A grader's steering cylinder hangs from its beam on a 30 mm pin. We need the eye at the cylinder's closed end, 600 a year.

It holds a spherical bearing, 55 mm outside, whose outer ring is 20 mm wide and whose inner ring is 32 mm. Measured from the pin's axis, the cylinder's flat, round end face, 60 mm across, starts 34 mm away; the eye is to be joined to it permanently. The pin has a head of 56 mm diameter, whose near side is 17.5 mm from the bearing's middle and whose far side is 24.5 mm. In use the cylinder tilts up to 8° toward that head. It pushes with 31 kN and pulls with 24 kN. The bearing must be greased in place, in dust and mud.

The pin's head leaves little room. At 8° of tilt the cylinder's end face comes within about 3 mm of its rim, so an ordinary fillet weld at the eye's foot would hit it. I bevel the foot by 5 mm on both faces instead, and the weld fills the bevels and is dressed flush. Two 5 mm seams, 52 mm long, carry the 24 kN pull at 46 MPa.

The eye is cut from 25.4 mm S355 plate. That covers the bearing's 20 mm ring and still passes the pin's head when tilted. Its radius of 38 mm leaves 10.5 mm round the bearing, and at 24 kN of pull the two sides see about 45 MPa. The flanks run straight from the round to the 52 mm foot.

The finished bore is 54.94 mm, a press fit for the bearing. The eye can't be welded at that size: the bevels would come within 1.5 mm of the bore, and the weld would break into it or pull it out of round. So I draw the eye as it is welded, with a 48 mm bore, which leaves 5 mm there. It is bored to 54.94 mm afterwards, before the bearing is pressed in. A 6 mm hole from the rim, on the side away from the cylinder, takes a grease nipple.

The part in CadQuery (millimetres):

```python
"""Steering eye."""

from math import acos, atan2, cos, degrees, hypot, radians, sin
import cadquery as cq

T25 = 25.4
RACE_PRESS = 0.06
BORE_STOCK = 6.94  # left in the bore for welding; bored out to 54.94 afterwards
eye_r, eye_neck, eye_foot, grease_at = 38, 34, 52, 190
bearing = (30, 55, 32, 20, 47)
EYE_BEVEL = 5  # at the foot of a steering cylinder's eye; its weld fills it


def polar(r, angle):
    return r * cos(radians(angle)), r * sin(radians(angle))


foot = eye_foot / 2
touch = polar(eye_r, degrees(acos(eye_r / hypot(eye_neck, foot)) + atan2(foot, eye_neck)))

eye = (
    cq.Workplane("XY")
    .moveTo(eye_neck, -foot)
    .lineTo(eye_neck, foot)
    .lineTo(*touch)
    .threePointArc((-eye_r, 0), (touch[0], -touch[1]))
    .close()
    .extrude(T25 / 2, both=True)
    .faces(">X")
    .edges("|Y")
    .chamfer(EYE_BEVEL)
)

bore = cq.Workplane("XY").circle((bearing[1] - RACE_PRESS - BORE_STOCK) / 2).extrude(T25, both=True)

eye_nipple = cq.Plane(
    origin=(*polar(eye_r, grease_at), 0),
    xDir=(0, 0, 1),
    normal=(*polar(1, grease_at), 0),
)
grease_hole = cq.Workplane(eye_nipple).circle(6 / 2).extrude(-eye_r)

result = eye.cut(bore).cut(grease_hole)
```
